In our gate valve a sliding block must halt two gate plates level with the ports while their carrier moves on by 5 mm. 600 a year, working dry in high vacuum.

Take the plates' centre as datum, y upwards. The plates are 8.9 mm apart.

The carrier, in stainless steel, has a window for the block: 24.3 mm wide, top edge at y = 28, narrowing at 45° from y = -4.85 to a 14.3 mm slot that is open below. Its corners are rounded to 3.5 mm radius. The block hangs on these slopes in travel and meets the top edge when shut.

It lands on a ridge 10 mm wide at y = -41. A Ø11.92 sleeve of the rear plate slides through it at the centre. A Ø5.02 dowel at y = -26 is pressed in and guides both plates. A Ø6.4 spring between block and window is 20 mm long in travel and 15 mm when shut.

The shut thrust is up to 8.2 kN.

The block slides on stainless steel without grease, so it is phosphor bronze, which does not seize on it. It is milled 8.6 mm thick, 0.15 mm clear of each plate.

Its outline follows the window: a 24 mm head, 45° shoulders and a 14 mm leg. The head ends at y = 23, which sets the 5 mm of travel. The leg ends at y = -41.

The toe is the tightest spot. Its 3.5 mm corner radii leave a flat of 7 × 8.6 mm, which bears 8,200 / 60 = 137 MPa. Beside the dowel, (14 - 5) × 8.6 mm carries 106 MPa.

The sleeve gets a Ø12 hole and the dowel a Ø5 press fit. The spring sits in a Ø6.8 pocket 15 mm deep, so it disappears into the block just as the head meets the carrier. A Ø3 cross hole vents the pocket.

CAD program (FreeCAD, mm):

```python
"""Stop block."""

import FreeCAD as App
import Part
from FreeCAD import Vector

RIDGE_TOP = 11
PORT_Z = 52
SLEEVE_HOLE = 12
DOWEL_D = 5
DOWEL_AT = -26
VENT_D = 3
BLOCK_W, BLOCK_LEG, BLOCK_T, BLOCK_R = 24, 14, 8.6, 3.5
BLOCK_TOP = 23
BLOCK_NECK = -10
BLOCK_TOE = RIDGE_TOP - PORT_Z  # on the ridge when the plates are in line with the ports
SPRING_HOLE, SPRING_DEPTH, SPRING_VENT = 6.8, 15, 12


def block_outline(play=0, top=BLOCK_TOP):
    """The stop block hangs in the carrier by its sloping shoulders."""
    leg, head = BLOCK_LEG / 2 + play, BLOCK_W / 2 + play
    half = [(leg, BLOCK_TOE), (leg, BLOCK_NECK + play), (head, BLOCK_NECK + play + head - leg), (head, top)]
    points = half + [(-x, y) for x, y in reversed(half)]
    return Part.Face(Part.makePolygon([Vector(x, y, -BLOCK_T / 2) for x, y in points + points[:1]]))


def hole(diameter, y):
    return Part.makeCylinder(diameter / 2, BLOCK_T, Vector(0, y, -BLOCK_T / 2))


block = block_outline().extrude(Vector(0, 0, BLOCK_T))
# the upright edges are the only ones centred at mid-thickness
corners = [e for e in block.Edges if abs(e.CenterOfMass.z) < 1e-4]
block = block.makeFillet(BLOCK_R, corners)

block = block.cut(hole(SLEEVE_HOLE, 0))
block = block.cut(hole(DOWEL_D, DOWEL_AT))
block = block.cut(hole(VENT_D, SPRING_VENT))  # vents the spring's pocket
block = block.cut(Part.makeCylinder(SPRING_HOLE / 2, SPRING_DEPTH, Vector(0, BLOCK_TOP, 0), Vector(0, -1, 0)))

result = block
Part.show(result)
```
